On the spring-driven return stroke of a tape feeder, this pawl pushes a 30-tooth ratchet forward; on the air stroke it slips back over one to three teeth. It turns on a 3.45 mm pin, 19.5 mm from the ratchet's axis, whose 4.65 mm countersunk head must not stand out toward sprocket teeth 0.8 mm below; at the end of the feed it bears on a radial tooth face 36° ahead of the pin, and the teeth are 1.5 mm thick and reach from 14 to 15.5 mm radius. The return spring, of 0.7 mm wire, hooks on at 25.8 mm radius, 3° behind the pin, and pulls with 7.9 to 14.7 N along a line 6 mm from it, for up to 25 N at the tooth; 3,000 a year are needed, each good for a million cycles.

The return spring pulls on the pawl's own tail, so one spring drives the feed and also turns the tip into the teeth: at least 7.9 × 6 = 47 N·mm. No second spring is needed.

The pawl is blanked from 1.5 mm 16MnCr5, as thick as the ratchet. Only the tip is case-hardened, to 58 HRC, because it scrapes over the teeth; pivot and spring eye stay tough.

- **Tip:** a radial face that reaches down to 14.05 mm, so it covers 1.45 mm of the tooth. Pressure is 25 / (1.45 × 1.5) = 11 MPa. The tooth's push tends to draw the tip inward.
- **Inner edge:** its corners lie at 16.2 mm radius, and the straight edges between them stay at least 0.4 mm clear of the tooth tips.
- **Pivot:** reamed to 3.50 mm and countersunk to 4.9 mm, so the pin's head lies flush above the sprocket.
- **Spring eye:** 2 mm, with 1.5 mm of steel outside it.

The model, in build123d:

```python
"""Feed pawl. The return spring pulls on its tail: that drives the feed and keeps the tip in the teeth."""

from build123d import *

STRIP = 1.5
O = Vector(0, 0)


def polar(radius, angle, about=O):
    return about + Vector(radius, 0).rotate(Axis.Z, angle)


SPROCKET = Vector(26.5, 38)
RATCHET_ROOT = 14
FEED_TOOTH = -19
PAWL_PIN, PAWL_TAIL = polar(19.5, -55, SPROCKET), polar(25.8, -58, SPROCKET)
PAWL_PIN_D, PAWL_SINK = 3.5, 4.9


def outline(*corners, about=O):
    """A polygon of (x, y), (x, y, radius) or (point, radius) corners, with its origin at about."""
    corners = [(c[0].X, c[0].Y, c[1]) if isinstance(c, tuple) and isinstance(c[0], Vector) else (*c, 0)[:3] for c in corners]
    corners = [(Vector(x, y) - about, radius) for x, y, radius in corners]
    with BuildSketch() as sketch:
        Polygon(*[point for point, _ in corners], align=None)
        for point, radius in corners:
            if radius:
                fillet(sketch.vertices().sort_by_distance(point)[0], radius)
    return sketch.sketch


def drill(diameter, *points, about=O):
    """Through holes along z."""
    with Locations(*[Vector(point) - about for point in points]):
        Hole(diameter / 2)


def sink(diameter, mouth, point):
    """A through hole along z, countersunk at z = 0."""
    with Locations(Plane(point, z_dir=(0, 0, -1))):
        CounterSinkHole(diameter / 2, mouth / 2, counter_sink_angle=90)


def on_wheel(radius, angle, corner=0):
    return polar(radius, angle, SPROCKET), corner


tip = FEED_TOOTH - 0.1
with BuildPart() as pawl:
    extrude(outline(on_wheel(RATCHET_ROOT + 0.05, tip), on_wheel(17, tip, 1), on_wheel(21, -30, 4), on_wheel(23, -47, 2), on_wheel(28.5, -52, 2), on_wheel(28.5, -64, 2),
                    on_wheel(16.2, -69, 3), on_wheel(16.2, -50), on_wheel(16.2, tip - 11), about=PAWL_PIN), STRIP)
    sink(PAWL_PIN_D, PAWL_SINK, O)
    drill(2, PAWL_TAIL, about=PAWL_PIN)

result = pawl.part
```
